- Sets the distance between the middle block of a robot's ankle and the bearing on each side.
- It sits on an 11.98 mm pin and turns with it.
- Measured from the middle: the block's face is at 13 mm, the inner ring of the bearing at 28.5 mm.
- That inner ring is about 17 mm across; the cage and outer ring beside it must not be touched.
- An M3 screw in the pin's end clamps ring, sleeve and block with 2.2 kN.
- 80 a year, dry indoor use.

Block and bearing leave 28.5 − 13 = 15.5 mm, which is the sleeve's length. The faces must be square, because they also set the bearing's place, so the piece is turned from bar.

The outside is 15.5 mm. That is 0.75 mm inside the edge of the inner ring all round, so the sleeve cannot rub on the cage. The bore is 12.1 mm: it slips over the pin and leaves the locating to the end faces.

Chamfers of 0.4 mm on all edges leave a contact face from 12.9 to 14.7 mm, about 39 mm². The screw's 2.2 kN presses it with 56 MPa. 6061-T6 carries that easily, so steel would only add weight.

The model, in build123d:

```python
"""Ankle sleeve. Z = 0 is its end on the block's face, 13 mm from the middle of the ankle; Z points to the bearing."""

from build123d import *

LEAD = 0.4  # lead-in chamfer of bores and shaft ends
ANKLE_BORE = 12
ANKLE_BEARING_W = 8
ANKLE_ABUT_D = 15.5
HEAD_Z = 26.5
FLANK = [(77, HEAD_Z), (150, 23), (300, 38)]
FORK_Z = FLANK[-1][1]
CAP_SPIGOT = 1.5
ANKLE_SEAT_Z = FORK_Z - CAP_SPIGOT
ANKLE_INNER_Z = ANKLE_SEAT_Z - ANKLE_BEARING_W
BLOCK = 26


def turned(steps, bore=0):
    """A bush or stud along Z from steps (diameter, to z), with a lead-in at each end."""
    with BuildPart() as bush:
        z = 0
        for d, to in steps:
            with BuildSketch(Plane.XY.offset(z)):
                Circle(d / 2)
                if bore:
                    Circle(bore / 2, mode=Mode.SUBTRACT)
            extrude(amount=to - z)
            z = to
        ends = bush.edges().filter_by(GeomType.CIRCLE).group_by(Axis.Z)
        chamfer(ends[0] + ends[-1], LEAD)
    return bush.part


ANKLE_SLEEVE = ([(ANKLE_ABUT_D, ANKLE_INNER_Z - BLOCK / 2)], ANKLE_BORE + 0.1)

result = turned(*ANKLE_SLEEVE)
```
